The base carries all of a servo motor's encoder. z = 0 is the motor's mounting face, z rises away from the motor, and angles are seen from the encoder side.
- Motor: 72 H7 register, O-ring sealed; M4 screws on radius 46.5 at 60° + 90°. Inside, a fixed wall of 26.5 bore ends at z −0.5.
- Two 6800 bearings (10 × 19 × 5), bonded, at z 1 to 6 and 7.2 to 12.2; 15 N wave washer between.
- Detector board: underside at z 11.8, M2 at (±15, −17.3).
- Dust ring and circuit board: on z 5, M3 on radius 29 at 50°, 130°, 195°, 345°.
- Cap: on z 5, 78 × 1.5 O-ring, M3 on radius 46.5 at 30° + 90°.
- Thermistor socket: 4.5 stem at radius 31, 225°; its 6 × 7 body hangs below, centred on radius 30, with the 6 along the radius.
- Bearings true to the register within 0.04; 90 °C; IP65.
- 20,000 a year.

Accuracy is wanted in two places, bearing bore and register; the rest is posts, holes and a groove. A die casting in A380 gives those, and turning finishes the two fits.

The plate is 5 thick and cross-shaped, 90 over its lobes. Each 58 mm wide lobe carries one M4 and one M3 screw, so the cap comes off without loosening the encoder.

Below, a ring spigot 71.96 across and 3 deep enters the register. It is hollow to 67, which just clears the thermistor socket's body.

The hub is 25 across at its foot. Its bore of 19.02 leaves a bonding gap round the bearings, and a lip of 16 bore stops the lower one. The lip reaches only to z −1, inside the motor's fixed wall.

Two posts, 6.8 high, bring the detector board to its height and are tapped blind. The cap's O-ring groove, 1.15 deep, is cast in; it squeezes a 1.5 cord by 23%.

CAD program (build123d, mm):

```python
"""Encoder base."""

import math
from build123d import *

CORE_DRAFT = 2.5
BOSS_DRAFT = 4
LEAD_IN = 0.5
EDGE = 0.3
BOND = 0.02
SLIP = 0.04
CLEAR = {2: 2.4, 3: 3.4, 4: 4.5, 5: 5.5}
PITCH = {2: 0.4, 3: 0.5, 4: 0.7, 5: 0.8}
GLAND_W = 2.1
GLAND_DEPTH = 1.15
ENCODER_BEARING = (10, 19, 5, 12.9)
ENCODER_WAVE = (15, 18.6, 0.2, 3, 1.2)
REGISTER_D = 72
REGISTER_H = 3
ENCODER_SCREW_R = 46.5
ENCODER_SCREW_ANGLE = 30
BASE_W, BASE_LOBE_W, BASE_T, BASE_R, BASE_HUB_D, BASE_LIP_D, BASE_LIP_T, REGISTER_BORE = 90, 58, 5, 5, 25, 16, 1, 67
CAP_RING_D = 78
CODE_DISC_H = 14.3
SENSOR_H = 0.9
SENSOR_GAP = 0.6
BOARD_SCREW_R, BOARD_SCREW_ANGLES = 29, (50, 130, 195, 345)
DETECTOR_T = 1
DETECTOR_HOLES, POST_D, POST_TAP = [(-15, -17.3), (15, -17.3)], 5, 4.8
POST_H = CODE_DISC_H - SENSOR_GAP - SENSOR_H - DETECTOR_T - BASE_T
HEADER_STEM = 4.5
HEADER_R = 31
HEADER_ANGLE = 225
ENCODER_BEARINGS = [BASE_LIP_T, BASE_LIP_T + ENCODER_BEARING[2] + ENCODER_WAVE[4]]
BASE_HUB_H = ENCODER_BEARINGS[1] + ENCODER_BEARING[2]


def tan(degrees):
    return math.tan(math.radians(degrees))


def polar(r, degrees):
    return r * math.cos(math.radians(degrees)), r * math.sin(math.radians(degrees))


def circle_of(r, count, start=0):
    return [polar(r, start + k * 360 / count) for k in range(count)]


def level(z, points):
    return [(x, y, z) for x, y in points]


ENCODER_SCREWS = circle_of(ENCODER_SCREW_R, 4, ENCODER_SCREW_ANGLE)
BASE_HOLES = [(-x, y) for x, y in ENCODER_SCREWS]
CAP_SCREWS = ENCODER_SCREWS
BOARD_SCREWS = [polar(BOARD_SCREW_R, a) for a in BOARD_SCREW_ANGLES]
BASE_WAY = polar(HEADER_R, HEADER_ANGLE)


def outline(corners, plane=Plane.XY):
    """A polygon from (x, y), or (x, y, radius) where the corner is rounded."""
    area = sum(a[0] * b[1] - a[1] * b[0] for a, b in zip(corners, [*corners[1:], corners[0]]))
    with BuildSketch(plane) as sketch:
        Polygon(*[c[:2] for c in (corners if area > 0 else corners[::-1])], align=None)
        for radius in sorted({c[2] for c in corners if len(c) > 2}):
            fillet([v for v in sketch.vertices() if any(c[2:] == (radius,) and math.dist(c[:2], (v.X, v.Y)) < 1e-6 for c in corners)], radius)
    return sketch.sketch


def section(corners):
    """Half the section of a round piece, from (radius, z)."""
    return outline(corners, Plane.XZ)


def closed(profile):
    """A turned profile, closed along the axis."""
    return section([(0, profile[0][1]), *profile, (0, profile[-1][1])])


def turned_by(corners, degrees):
    c, s = polar(1, degrees)
    return [(p[0] * c - p[1] * s, p[0] * s + p[1] * c, *p[2:]) for p in corners]


def fourfold(corners):
    return [p for k in range(4) for p in turned_by(corners, 90 * k)]


def drilled_depth(size, depth):
    """How deep the tap drill goes for a thread of that depth."""
    return depth + 2 * PITCH[size]


def tapped(size, depth):
    """Section of a blind tapped hole that opens toward +z."""
    core, deep = (size - PITCH[size]) / 2, drilled_depth(size, depth)
    return section([(0, 0), (size / 2, 0), (size / 2, -depth), (core, -depth), (core, -deep), (0, -deep - core / tan(70))])


def tap(size, depth):
    with BuildPart() as hole:
        revolve(tapped(size, depth), Axis.Z)
    return hole.part


BASE_REGISTER = [((REGISTER_D - SLIP) / 2 - LEAD_IN, -REGISTER_H), ((REGISTER_D - SLIP) / 2, LEAD_IN - REGISTER_H), ((REGISTER_D - SLIP) / 2, 0)]
BASE_BORE = (ENCODER_BEARING[1] + BOND) / 2
BASE_SEAT = [(BASE_BORE + EDGE, BASE_HUB_H), (BASE_BORE, BASE_HUB_H - EDGE), (BASE_BORE, BASE_LIP_T), (BASE_LIP_D / 2, BASE_LIP_T), (BASE_LIP_D / 2, -1)]


def base_corners():
    a, b = BASE_W / 2, BASE_LOBE_W / 2
    return fourfold([(a, b, BASE_R), (b + 6, b, BASE_R - 1), (b, b + 6, BASE_R - 1), (b, a, BASE_R)])


def encoder_base_casting(stock=0):
    with BuildPart() as casting:
        extrude(outline(base_corners(), Plane.XY.offset(BASE_T)), -BASE_T - stock, taper=CORE_DRAFT)
        with BuildSketch(Plane.XY.offset(BASE_T)):
            Circle(BASE_HUB_D / 2)
        extrude(amount=BASE_HUB_H - BASE_T + stock, taper=BOSS_DRAFT)
        with BuildSketch(Plane.XY.offset(BASE_T)):
            with Locations(*DETECTOR_HOLES):
                Circle(POST_D / 2 + 0.4)
        extrude(amount=POST_H, taper=BOSS_DRAFT)
        with BuildSketch(Plane.XY.offset(BASE_T)):
            Circle(CAP_RING_D / 2 + GLAND_W - 0.1)
            Circle(CAP_RING_D / 2 - 0.1, mode=Mode.SUBTRACT)
        extrude(amount=-GLAND_DEPTH, mode=Mode.SUBTRACT)
    return casting.part


def base_hollow(stock=0):
    return section([(0, -REGISTER_H - stock), (REGISTER_BORE / 2 + (REGISTER_H + stock) * tan(6), -REGISTER_H - stock), (REGISTER_BORE / 2, 0), (BASE_HUB_D / 2, 0), (BASE_HUB_D / 2 - 1, -1), (0, -1)])


with BuildPart() as base:
    add(encoder_base_casting())
    revolve(closed(BASE_REGISTER), Axis.Z)
    revolve(base_hollow(), Axis.Z, mode=Mode.SUBTRACT)
    revolve(closed(BASE_SEAT), Axis.Z, mode=Mode.SUBTRACT)
    with Locations(*level(BASE_T, BASE_HOLES)):
        Hole(CLEAR[4] / 2, BASE_T)
    with Locations(*level(BASE_T, CAP_SCREWS + BOARD_SCREWS)):
        Hole(3 / 2, BASE_T)
    with Locations((*BASE_WAY, BASE_T)):
        Hole(HEADER_STEM / 2, BASE_T)
    with Locations(*level(BASE_T + POST_H, DETECTOR_HOLES)):
        add(tap(2, POST_TAP), mode=Mode.SUBTRACT)

result = base.part
```
